This flap shuts a 36 mm port in a vacuum housing, lamp side at air, 1 bar. Sixty a year.

Datum: port axis, seat face z = 0.
- Hinge: 5 mm hardened pin, 45 mm long, along x at y = 28.5, z = 8.75, through a fixed block 27.7 mm wide that reaches 4 mm from the pin toward the port.
- Seal: FKM ring 36 × 3.5 mm, to be squeezed 20 to 25%, about 230 N.
- Drive: a roller 8 mm across, from x = 19 to 24, with a 1 mm head inboard. Shut, it presses with 219 N at y = −1.5, z = 8.75. Over the 89° swing its distance from the hinge runs from 30 down to 11.9 mm and back to 26.5.

Open, the flap must clear the port and slide off the roller to the rear. Nothing may reach beyond 53.5 mm from the hinge. The ring must stay in place when the flap opens.

The hardest-worked spot is the roller's track. A force of 219 N on a 5 mm line gives about 620 MPa of contact pressure, which would dent soft stainless. I mill the flap from 17-4PH bought aged, so no heat treatment follows.

The track is 8.04 mm wide and 6.6 mm deep, room for roller and head. Its round end is centred at y = 17, just past the roller's nearest point to the hinge, and runs out at the free end so that the flap slides off.

A pad under the 12 mm plate stops 0.15 mm short of the seat. Its dovetail groove is 2.6 mm deep, so the ring is squeezed 21%. The groove's mouth, 3 mm, is narrower than the cord and keeps the ring in. The cutter's 6.2 mm entry hole also vents it.

The outline is 24 mm in radius, its corner 53.2 mm from the hinge. Two lugs, 28 mm apart, straddle the block. The pin slips through one and is pressed to a shoulder in the other.

CAD program (CadQuery, mm):

```python
"""Flap. A dovetail groove in the pad keeps the seat ring; the cutter's entry hole vents it. z = 0 is the level of the hinge.
The pin slips through one lug and is pressed to a shoulder in the other."""

import math

import cadquery as cq

PRESS, STEEL_PRESS = 0.02, 0.01  # the hinge hole is so much over the pin's 5 mm where it slips, and so much under where it is pressed
REAM_STOCK = 0.2
FLAP_R = 24
FLAP_T = 12
SEAT_R = 20
PAD_T = 2.6
DOVETAIL_W = 6
DOVETAIL_ANGLE = 60
ENTRY_D = 6.2
ENTRY_TURN = 135
HINGE_Y = 28.5
HINGE_D = 5
HINGE_PIN_L = 45
LUG_END = 33.5
FORK_W = 28
ROLLER_D = 8
TRACK_W, TRACK_DEPTH, TRACK = ROLLER_D + 0.04, 6.6, (-22, 17)


def hinge_hole(d, depth):
    return cq.Workplane("YZ", origin=(-FLAP_R, HINGE_Y, 0)).circle(d / 2).extrude(depth)


def flap_outline(end, z=0):
    return (
        cq.Workplane("XY", origin=(0, 0, z))
        .moveTo(FLAP_R, 0)
        .lineTo(FLAP_R, end)
        .lineTo(-FLAP_R, end)
        .lineTo(-FLAP_R, 0)
        .threePointArc((0, -FLAP_R), (FLAP_R, 0))
        .close()
    )


fork = (
    cq.Workplane("XY")
    .center(0, FLAP_R + HINGE_Y / 2)
    .rect(FORK_W, HINGE_Y)
    .extrude(FLAP_T, both=True)
)
pad = flap_outline(FLAP_R, -FLAP_T / 2).extrude(-PAD_T)

pad_top, pad_bottom = -FLAP_T / 2, -FLAP_T / 2 - PAD_T
mouth_w = DOVETAIL_W - 2 * PAD_T / math.tan(math.radians(DOVETAIL_ANGLE))
groove = (
    cq.Workplane("XZ")
    .polyline([
        (SEAT_R - mouth_w / 2, pad_bottom),
        (SEAT_R + mouth_w / 2, pad_bottom),
        (SEAT_R + DOVETAIL_W / 2, pad_top),
        (SEAT_R - DOVETAIL_W / 2, pad_top),
    ])
    .close()
    .revolve(360, (0, 0, 0), (0, 1, 0))
)
entry = (
    cq.Workplane("XY", origin=(0, 0, pad_top))
    .center(
        SEAT_R * math.cos(math.radians(ENTRY_TURN)),
        SEAT_R * math.sin(math.radians(ENTRY_TURN)),
    )
    .circle(ENTRY_D / 2)
    .extrude(-PAD_T)
)
track = (
    cq.Workplane("YZ", origin=(FLAP_R, 0, 0))
    .center(sum(TRACK) / 2, 0)
    .slot2D(TRACK[1] - TRACK[0] + TRACK_W, TRACK_W)
    .extrude(-TRACK_DEPTH)
)

result = (
    flap_outline(LUG_END)
    .extrude(FLAP_T / 2, both=True)
    .cut(fork)
    .union(pad)
    .cut(groove)
    .cut(entry)
    .cut(track)
    .cut(hinge_hole(HINGE_D - REAM_STOCK, 2 * FLAP_R))
    .cut(hinge_hole(HINGE_D - STEEL_PRESS, FLAP_R + HINGE_PIN_L / 2))
    .cut(hinge_hole(HINGE_D + PRESS, FLAP_R))
)
```
